- Bearing for the shaft of a hand-turned damper in an exhaust duct. Each damper has two, facing each other across the duct; 40 a year.
- Duct: 304 stainless tube, 100 mm outside, 1.5 mm wall, with a 12 mm hole through both walls.
- Shaft: brass, 8 mm, turned now and then by hand.
- Each bush's outer face lies 54 mm from the duct's axis. On one side a wave washer of 14 mm outside diameter presses on it with 25 N. On the other a 12 mm retaining clip bears on it.
- The blade's edge sweeps a 47 mm radius inside the duct, and must pass freely.
- The bushes are fixed to the duct before the shaft goes in, and may end up a few tenths of a millimetre out of line.
- Warm exhaust air, no lubrication.

A 1.5 mm duct wall is too thin to guide a shaft, so each side gets a bush with a bore 5.5 mm long. It is turned from 304 bar and welded to the duct, which is the same alloy. The brass shaft runs dry in it.

The bore is 8.5 mm for an 8 mm shaft. This play is deliberate: welding pulls the two bushes slightly out of line, and a close fit would jam. A damper that is turned by hand doesn't need better guidance.

A spigot of 11.8 mm locates the bush in the duct's 12 mm hole. It is 1.5 mm long, as thick as the wall, so it doesn't reach in towards the blade.

The head is 18 mm across and 4 mm high, which puts its face 54 mm from the duct's axis. After a 0.5 mm chamfer, 17 mm of flat face remains, enough for the whole wave washer or the clip.

CAD program (build123d, mm):

```python
"""Damper bush. z points outward along the shaft; z = 0 is the head's underside, 50 mm from the duct's axis."""

from functools import cache
from build123d import *

SKIN = 1.5
LEAD_IN = 0.5  # chamfer round the head's outer face
DAMPER_BORE = 8.5


def outline_of(points, plane):
    """A sketch through points (u, v), or (u, v, radius) where the corner is round."""
    with BuildSketch(plane) as outline:
        Polygon(*[point[:2] for point in points], align=None)
        for u, v, radius in (point for point in points if len(point) == 3):
            fillet(outline.vertices().sort_by_distance((u, v, 0))[0], radius)
    return outline.sketch


def turned(points, mode=Mode.ADD):
    """The profile (radius, z) revolved about z."""
    revolve(outline_of(points, Plane.XZ), Axis.Z, mode=mode)


def rims(piece, *rings):
    """The round edges (diameter, z) about the piece's axis."""
    return [edge for edge in piece.edges().filter_by(GeomType.CIRCLE) for d, z in rings if abs(2 * edge.radius - d) < 1e-3 and (edge.arc_center - Vector(0, 0, z)).length < 1e-3]


@cache
def make_damper_bush():
    inside = DAMPER_BORE / 2
    with BuildPart() as bush:
        turned([(inside, -SKIN), (5.9, -SKIN), (5.9, 0), (9, 0), (9, 4), (inside, 4)])
        chamfer(rims(bush, (18, 4)), LEAD_IN)
    return bush.part


result = make_damper_bush()
```
